- Turns a gripper's claw shaft when an air cylinder pushes.
- Datum: the shaft's axis. The shaft is 35 mm in diameter, of stainless steel, and lies in bearings.
- The cylinder's rod ends in a fork: 12 mm pin, slot 12 mm wide, slot floor 24 mm behind the pin, cheeks 24 mm across.
- The pin runs at a radius of 100 mm. The shaft swings 50°, half to each side of square to the rod.
- The lever passes through a window 18 × 104 mm in a plate, from 36.5 to 51.5 mm above the axis.
- Push: 1,870 N at 0.6 MPa, a third more at 0.8.
- Every bag is one stroke out and back, about 300 an hour, with no greasing.
- Two per gripper, 240 a year.

The fork's 12 mm slot decides the thickness: 10 mm plate leaves 1 mm a side. It is 304, so it can be welded to the stainless shaft, over which it slides with a 35.2 mm bore.

With no greasing, the pin needs a dry bush. A 14 mm reamed hole takes one for the 12 mm pin, and its pressure is 1,870 / (12 × 10) = 16 MPa. The tip's radius is 14 mm, which leaves 7 mm of steel round the bush.

For its last 25 mm the lever is a parallel neck, 28 mm wide. Leaning 25° in the fork, a lever more than 33 mm wide would strike the slot's floor. Below the neck it spreads to a 58 mm hub. Bending stress stays between 35 and 39 MPa from the neck's root to the hub's edge, so no place there is weak, and at 0.8 MPa it reaches 51.

The shape is laser-cut, and both holes are then machined to size.

The part in CadQuery (millimetres):

```python
"""Claw lever."""

import math
import cadquery as cq


def sin(angle):
    return math.sin(math.radians(angle))


def cos(angle):
    return math.cos(math.radians(angle))


def polar(radius, angle, centre=(0, 0)):
    return centre[0] + radius * cos(angle), centre[1] + radius * sin(angle)


CLAW_D = 35
LEVER_L, LEVER_T, LEVER_HUB, LEVER_TIP, LEVER_PLAY = 100, 10, 58, 28, 0.2
LEVER_NECK, LEVER_BUSH_D = 25, 14  # the neck swings in the rod's clevis, on an ISO 3547 bush


def make_claw_lever():
    half, neck = LEVER_TIP / 2, LEVER_L - LEVER_NECK
    lean = math.degrees(math.atan2(neck, half) - math.acos(LEVER_HUB / 2 / math.hypot(half, neck)))
    hub, tip = (lambda a: polar(LEVER_HUB / 2, a)), (lambda a: polar(LEVER_TIP / 2, a, (0, LEVER_L)))
    return (
        cq.Workplane("XY")
        .moveTo(*hub(lean))
        .lineTo(half, neck)
        .lineTo(*tip(0))
        .threePointArc(tip(90), tip(180))
        .lineTo(-half, neck)
        .lineTo(*hub(180 - lean))
        .threePointArc(hub(270), hub(lean))
        .close()
        .moveTo(0, 0)
        .circle((CLAW_D + LEVER_PLAY) / 2)
        .moveTo(0, LEVER_L)
        .circle(LEVER_BUSH_D / 2)
        .extrude(LEVER_T)
    )


result = make_claw_lever()
```
